In a swimming robot's joint, one arm of a fork turns ±90° on a fixed pivot that stands on the base of a servo and passes out through a sealed lid. Heights count from the servo's base: an M4 threaded hole goes 7 mm down, a lip seal for a 12 mm shaft sits from 6.5 to 9.5 mm up, and a plain bush of 5 mm bore has its thrust face at 10.3 mm, in a plate whose outer face is at 14 mm and must stay clear. The pivot carries 46 N sideways at the bush, works wetted by fresh water, and has to be fitted from outside with a hand tool, before the lid with its seal is pressed down over it; the yearly need is 36.

One turned piece can be stud, seal surface and journal, all on one axis. I choose 316 stainless, because the outer end runs wet and the seal needs a surface that doesn't corrode.

The 12 mm body stands on the servo's base and ends at 10.2 mm, which leaves 0.1 mm of end float under the bush. Its edge is chamfered to lead into the lip seal. The journal is 4.96 mm, for 0.04 mm of play in the bush. At its root, 46 N × 2.2 mm gives only about 8 MPa in bending.

Below the base a 6 mm M4 stud enters the 7 mm hole without bottoming. A relief 3 mm in diameter under the shoulder lets it pull down flat, so that the broad shoulder takes the tilting load. That holds only while the stud is tight, so it goes in with thread locker: loose, the relief would carry 46 N × 12.4 mm, about 215 MPa, which is roughly where annealed 316 yields. The end stops 0.2 mm inside the plate's outer face and has a slot, 1 mm wide and deep, for a screwdriver.

The part in CadQuery (millimetres):

```python
"""Pivot stub. Screwed into the servo's base; it passes the lid's seal and carries the fork's arm.
Z points outward from the middle of the joint; the servo's base is at Z = 21."""

import cadquery as cq

SIDE = 70
HALF = SIDE / 2
SHAFT_D = 12
JOURNAL_D = 5
SERVO_BASE = 21
STUD_L = 6
STUB_TOP = 31.2
STUD_RELIEF = 1.2
STUB_SLOT = 1


r, j, tip, end = SHAFT_D / 2, JOURNAL_D / 2 - 0.02, SERVO_BASE - STUD_L, HALF - 0.2
stub = (
    cq.Workplane("XZ")
    .polyline([(0, tip), (1.5, tip), (2, tip + 0.5), (2, SERVO_BASE - STUD_RELIEF), (1.5, SERVO_BASE - STUD_RELIEF), (1.5, SERVO_BASE),
               (r, SERVO_BASE), (r, STUB_TOP - 0.6), (r - 0.3, STUB_TOP), (j, STUB_TOP), (j, end - 0.3), (j - 0.3, end), (0, end)])
    .close()
    .revolve(360, (0, 0, 0), (0, 1, 0))
)
slot = (
    cq.Workplane("XY", origin=(0, 0, end - STUB_SLOT))
    .box(SHAFT_D, STUB_SLOT, STUB_SLOT, centered=(True, True, False))
)

result = stub.cut(slot)
```
